A delivery robot's drive wheel trails on an arm, and this part carries the arm's pivot on the 4 mm steel chassis plate, whose top lies 22 mm below the pivot axis. The arm's eye is 24 mm across and 32 mm wide over its bush flanges, and swings 10.2 degrees each way on a hardened 12 mm pin, 50 mm long, which must neither turn nor creep out. On a level floor, with the motor at its peak, the eye pulls forward with 182 N and up with 176 N; because the wheel stands outboard, it also twists the part with 14 N m about the direction of travel and 9 N m about the vertical. The plate can be reached from below. Indoor use; 4,000 a year.

The twisting moments matter more than the direct pull, so the pin needs a cheek on each side of the eye. A U-shaped aluminium extrusion gives both cheeks and the base in one section. About 130 m of profile a year replaces the milling of 4,000 slots, and each piece is a 30 mm sawn length.

The gap is 32.4 mm, 0.4 more than the eye with its flanges. That leaves cheeks of 8.8 mm in a width of 50, which matches the pin. Their middles stand 41 mm apart, so the worse cheek takes about 530 N, or 530 / (12 × 8.8) = 5 MPa under the pin. Both bores are reamed in line.

The floor lies 13 mm under the axis and clears the eye by 1. The base below it is 9 mm thick, 1.5 diameters for four M6 threads, 24 × 18 apart, whose screws come up through the plate. An M4 set screw, driven from the top of one cheek, holds the pin.

CAD program (FreeCAD, mm):

```python
"""Pivot fork. Its origin lies on the pivot; the set screw is in the inboard cheek."""

import FreeCAD as App
import Part
from FreeCAD import Vector

BASE_FOOT = 36
CHASSIS_T = 4
CHASSIS_TOP = BASE_FOOT + CHASSIS_T
CARRIER_W = 30
PIVOT_Z = 62
PIVOT_D = 12
PIVOT_BOSS = 24
BUSH_FLANGE_T = 1
FORK_W, FORK_L, FORK_BASE, FORK_HOLES, FORK_PLAY = 50, 30, 9, (24, 18), 0.4


def grid(x, y):
    """The four corners of a hole pattern."""
    return [(i * x / 2, j * y / 2) for i in (-1, 1) for j in (-1, 1)]


def bores(top, points, d, depth):
    """Drilled holes, down from the height top."""
    return [Part.makeCylinder(d / 2, depth, Vector(x, y, top - depth)) for x, y in points]


FORK_GAP = CARRIER_W + 2 * BUSH_FLANGE_T + FORK_PLAY
FORK_FOOT, FORK_TOP, FORK_SET_X = CHASSIS_TOP - PIVOT_Z, PIVOT_BOSS / 2, -(FORK_W + FORK_GAP) / 4


def fork_section():
    out, gap, floor = FORK_W / 2, FORK_GAP / 2, FORK_FOOT + FORK_BASE
    half = [(out, FORK_FOOT), (out, FORK_TOP), (gap + 1, FORK_TOP), (gap, FORK_TOP - 1), (gap, floor + 1), (gap - 1, floor)]
    return [*half, *[(-x, z) for x, z in half[::-1]]]


points = [Vector(x, -FORK_L / 2, z) for x, z in fork_section()]
fork = Part.Face(Part.makePolygon(points + points[:1])).extrude(Vector(0, FORK_L, 0))

left, inward = Vector(-FORK_W / 2, 0, 0), Vector(1, 0, 0)
pivot = Part.makeCylinder(PIVOT_D / 2, FORK_W, left, inward)  # H7, in line through both cheeks
countersink = Part.makeCone(PIVOT_D / 2 + 0.5, PIVOT_D / 2, 0.5, left, inward)
fork = fork.cut(pivot).cut(countersink)
fork = fork.cut(bores(FORK_FOOT + FORK_BASE, grid(*FORK_HOLES), 6, FORK_BASE))
fork = fork.cut(bores(FORK_TOP, [(FORK_SET_X, 0)], 4, FORK_TOP))

result = fork
Part.show(result)
```
